A 110 g lidar must stand level inside a small indoor robot, above its battery, on a carrier made 100 times a year. Taking the centre of the lidar's underside as datum, its base is 55.6 mm square with M2.5 threads 4.5 deep on a 43 mm square, and four brass columns of 5.5 mm hexagon stand at (±70, ±30.5): the lower ones end 2 mm below the datum, and the upper ones start at it, with M3 studs 6 mm long pointing down. These columns also pass on about 10 N each when the robot is lifted; a driver must reach screws at (±53, 3) further down, the battery strap's top is 15.7 below, and the side walls are 154 apart.

The columns already stand at the right places, so the mount is a flat PETG plate clamped between their upper and lower parts, with no screws of its own to the body.

It is 5 mm thick, but only 2 mm at the columns, where 7.5 mm counterbores take the lower columns' ends. That leaves 4 mm of each stud in its thread, and the lifting pull passes from brass to brass.

The lidar's screws come from below, with 2.5 mm of plate under their heads. An M2.5 × 6 then enters 3.5 mm of the 4.5 mm thread and can't bottom. Their heads are sunk flush.

Two 24 × 32 mm openings let a driver down to the strap's screws, and a 28 mm hole lightens the middle. The end beams are 14 mm wide. Printed with the lidar's seat on the bed, the plate has a flat seat and counterbores that open upward.

The model, in CadQuery:

```python
"""Lidar mount."""

import cadquery as cq

SIDES = (-1, 1)
CLEAR, COUNTERBORE = {2.5: 2.9, 3: 3.4}, {2.5: 5.2, 3: 6.2}
COLUMN_X = 70
COLUMN_PITCH = 61
LIDAR_W = 55.6
LIDAR_PITCH = 43
MOUNT_T, MOUNT_SEAT, MOUNT_BEAM, MOUNT_GRIP = 5, 2, 14, 2.5

beams = (
    cq.Workplane("XY")
    .pushPoints([(s * (COLUMN_X - 1), 0) for s in SIDES])
    .rect(MOUNT_BEAM, COLUMN_PITCH + MOUNT_BEAM)
    .extrude(-MOUNT_T)
)
# a driver reaches the battery retainer's screws
windows = (
    cq.Workplane("XY")
    .pushPoints([(s * 47, 0) for s in SIDES])
    .rect(24, 32)
    .extrude(-MOUNT_T)
    .edges("|Z")
    .fillet(5)
)

mount = (
    cq.Workplane("XY")
    .rect(2 * COLUMN_X, LIDAR_W)
    .extrude(-MOUNT_T)
    .union(beams)
    .edges("|Z")
    .fillet(3)
    .cut(windows)
    .faces("<Z")
    .workplane(origin=(0, 0, -MOUNT_T))
    .hole(2 * 14)
    .faces("<Z")
    .workplane(origin=(0, 0, -MOUNT_T))
    .rarray(2 * COLUMN_X, COLUMN_PITCH, 2, 2)
    .cboreHole(CLEAR[3], 7.5, MOUNT_T - MOUNT_SEAT)
    .faces("<Z")
    .workplane(origin=(0, 0, -MOUNT_T))
    .rarray(LIDAR_PITCH, LIDAR_PITCH, 2, 2)
    .cboreHole(CLEAR[2.5], COUNTERBORE[2.5], MOUNT_T - MOUNT_GRIP)
)

result = mount
```
